- It keeps the inner rings of two ball bearings apart on a motor shaft and turns with them, up to about 7,000 rpm.
- Datum: upper face of the lower bearing. The upper bearing starts 11.5 mm above it.
- Inner rings: 10 mm bore, 12.9 mm outside. Nothing may rub on the seals or outer rings.
- Shaft: 9.99 mm, with a 0.3 mm chamfer on its end. It is pushed in from above, blind, after both bearings are in place.
- Surrounding bore, standing still: 16.5 mm from 0 to 10.5 mm. Above that lies a spring washer with a 14.7 mm bore.
- Axial clamping: allow 3 kN.
- Damp air; 30,000 a year.

A plain tube would do the clamping, but nothing would hold it on the axis until the shaft arrives, and the shaft comes in blind. So this spacer has a collar of 16.1 mm, from 4.5 to 7 mm up. In the 16.5 mm bore it can sit at most 0.2 mm off centre, within reach of the shaft's 0.3 mm chamfer and the matching one in the spacer. Once the shaft is in, the collar runs clear.

The ends are 12.7 mm outside, just inside the rings' 12.9 mm, so they touch no seal. The bore is 10.1 mm. At the chamfered ends 37 mm² carry the clamping: 3,000 / 37 = 81 MPa, low for stainless steel.

Grade 303 resists the damp and cuts freely. The part is turned from tube, first the collar, bore and one end, then the other end. The length of 11.5 mm sets the bearings' distance.

The part in OpenSCAD (millimetres):

```openscad
// Bearing spacer.

$fn = 96;

LEAD_IN = 0.3;
BEARING_W = 5;
LOWER_BEARING_Z = 30;
UPPER_BEARING_Z = 46.5;
CARRIER_WAIST = 16.5;

SPACER_BORE = 10.1;
SPACER_D = 12.7;
SPACER_H = UPPER_BEARING_Z - LOWER_BEARING_Z - BEARING_W;
SPACER_COLLAR_D = CARRIER_WAIST - 0.4;
SPACER_END = 4.5;

// Outside and bore, each as (r, z). The collar keeps it within 0.2 of the axis until the shaft's chamfer finds it.
module spacer_profile() {
    r = SPACER_BORE / 2;
    R = SPACER_D / 2;
    collar = SPACER_COLLAR_D / 2;
    c = LEAD_IN;
    top = SPACER_H;

    outside = [
        [R, 0],
        [R, SPACER_END],
        [collar - c, SPACER_END],
        [collar, SPACER_END + c],
        [collar, top - SPACER_END - c],
        [collar - c, top - SPACER_END],
        [R, top - SPACER_END],
        [R, top]
    ];
    inside = [
        [r + c, top],
        [r, top - c],
        [r, c],
        [r + c, 0]
    ];
    polygon(concat(outside, inside));
}

rotate_extrude() spacer_profile();
```
